A toothed belt runs in a pocket in one beam of our robot's wrist fork, and this cover shuts it in. It must keep out splash and spatter and take knocks from workpieces.

The datum is the wrist axis, with x toward the elbow and z up. The beam's flat face has a round end of radius 49.7 about the datum and runs to x 280. Its upper edge rises from z 49 at x 27 to 76 at x 240, then drops to about 26 at x 280. Its lower edge climbs from −40 at x 30 to about 0 beyond x 150.

M3 threads lie at (27, 44.5), (78, 56), (133, 66.5), (188, 70.5), (50, −18), (102, 1), (158, 9), (214, 9), (−39, 22.5) and (−22.5, −39). A 0.5 mm gasket goes underneath. The pulleys end 1 mm below the beam's face. The cover and its screws may stand out by 10 mm at most.

Hands touch its rim. 300 a year.

The pulleys stay below the face, so a flat plate is enough, and 300 a year suits laser cutting. With the gasket, the cover clears the pulleys by 1.5 mm.

I use 2 mm 5052-H32 sheet, which is light at the end of the arm and doesn't rust where the paint is chipped. With M3 button heads the whole stands 4.2 mm proud of the beam.

The outline follows the edge of the beam's face, with a 49.5 mm radius at the wrist end. That is 0.2 mm inside the casting, so the sheet doesn't overhang and catch on workpieces.

The cover has twelve 3.4 mm holes, and ten of them match the threads. With only these, the plate would run more than 60 mm past its last screw at the elbow end, and nothing would press the gasket along some 205 mm of rim there, so I couldn't count on it to keep splash out. Two more M3 screws therefore hold that end, at (245, 70.5) and (265, 14), both clear of the belt's pocket. I ask the beam's designer for threads at these two places, and the gasket's designer for holes to match. All round, neighbouring screws then stand at most 76 mm apart. The widest gap lies under the wrist, from (−22.5, −39) to (50, −18), and that is where I would look first in a splash test. The outer rim has a 0.5 mm chamfer for hands, cut after the laser, and the plate is powder coated.

The part in build123d (millimetres):

```python
"""Far fork cover. x and y are the brief's x and z; z runs into the beam, from the outer face on z = 0 to the gasket's face on z = 2."""

import math
from build123d import *

FOREARM_LENGTH = 775
EDGE_BREAK = 0.5


def polar(radius, angle):
    return radius * math.cos(math.radians(angle)), radius * math.sin(math.radians(angle))


def inset(circles, by):
    return tuple((x, y, r - by) for x, y, r in circles)


def filleted(*corners):
    """The circles that round a polygon's corners (x, y, radius), taken anticlockwise."""
    circles = []
    for before, (x, y, r), after in zip(corners[-1:] + corners, corners, corners[1:] + corners[:1]):
        a, b = ((Vector(p[:2]) - Vector(x, y)).normalized() for p in (before, after))
        centre = Vector(x, y) + (a + b) * (r / abs(a.cross(b).Z))
        circles.append((centre.X, centre.Y, math.copysign(r, b.cross(a).Z)))
    return tuple(circles)


def wrap(circles, inset=0):
    """The face inside a band laid anticlockwise round circles (x, y, r); r < 0 is a hollow. inset: one value, or one for each circle."""
    insets = inset if isinstance(inset, (tuple, list)) else [inset] * len(circles)
    rounds = [(Vector(x, y), r - i) for (x, y, r), i in zip(circles, insets)]
    normals = [math.degrees(math.atan2((b - a).Y, (b - a).X) - math.acos((r - s) / (b - a).length))
               for (a, r), (b, s) in zip(rounds, rounds[1:] + rounds[:1])]
    arcs = []
    for (centre, r), start, end in zip(rounds, normals[-1:] + normals, normals):
        turn = (end - start) % 360 if r > 0 else -((start - end) % 360)
        arcs.append(Edge.make_three_point_arc(*(centre + Vector(polar(r, start + turn * t)) for t in (0, 0.5, 1))))
    lines = [Edge.make_line(a @ 1, b @ 0) for a, b in zip(arcs, arcs[1:] + arcs[:1])]
    return Face(Wire([edge for pair in zip(arcs, lines) for edge in pair]))


CLEARANCE = {2: 2.4, 3: 3.4, 4: 4.5, 5: 5.5, 6: 6.6, 8: 9, 10: 11, 12: 13.5}
COVER_THICK = 2


def flat_cover(outline, thickness, *holes):
    """A sheet on z = 0; holes are (diameter, points)."""
    with BuildPart() as cover:
        with BuildSketch():
            add(wrap(outline)) if isinstance(outline, tuple) else Circle(outline / 2)
            for d, points in holes:
                with Locations(*points):
                    Circle(d / 2, mode=Mode.SUBTRACT)
        extrude(amount=thickness)
    return cover.part


TUBE_FRONT = -495
WRIST_X = -FOREARM_LENGTH
FORK_END_R = 51
FORK_ARCH = ((-745, -40, 1), (-700, -7, 110), (-622, 3, 400))
FORK_CROWN = ((-516, 77, 22), (-640, 76, 450), (-748, 49, 60), (-775, 52, 1))
FORK_COVER = inset(((WRIST_X, 0, FORK_END_R), *filleted(*FORK_ARCH, (TUBE_FRONT - 1, 1, 6), (TUBE_FRONT - 1, 32, 30), *FORK_CROWN)[1:-1]), 1.5)
COVER_POINTS = ((-748, 44.5), (-697, 56), (-642, 66.5), (-587, 70.5), (-725, -18), (-673, 1), (-617, 9), (-561, 9), (-530, 70.5), (-510, 14))  # the last two press the gasket round the elbow end
CAP_D = 90
CAP_NOTCHES = (polar(CAP_D / 2, 150), polar(CAP_D / 2, 240))
CAP_POINTS = tuple((WRIST_X + x, z) for x, z in CAP_NOTCHES)


def fork_cover_plate(thickness):
    return flat_cover(tuple((x - WRIST_X, z, r) for x, z, r in FORK_COVER), thickness, (CLEARANCE[3], [(x - WRIST_X, z) for x, z in COVER_POINTS + CAP_POINTS]))


with BuildPart() as cover:
    add(fork_cover_plate(COVER_THICK))
    chamfer(cover.faces().sort_by(Axis.Z)[0].outer_wire().edges(), EDGE_BREAK)

result = cover.part
```
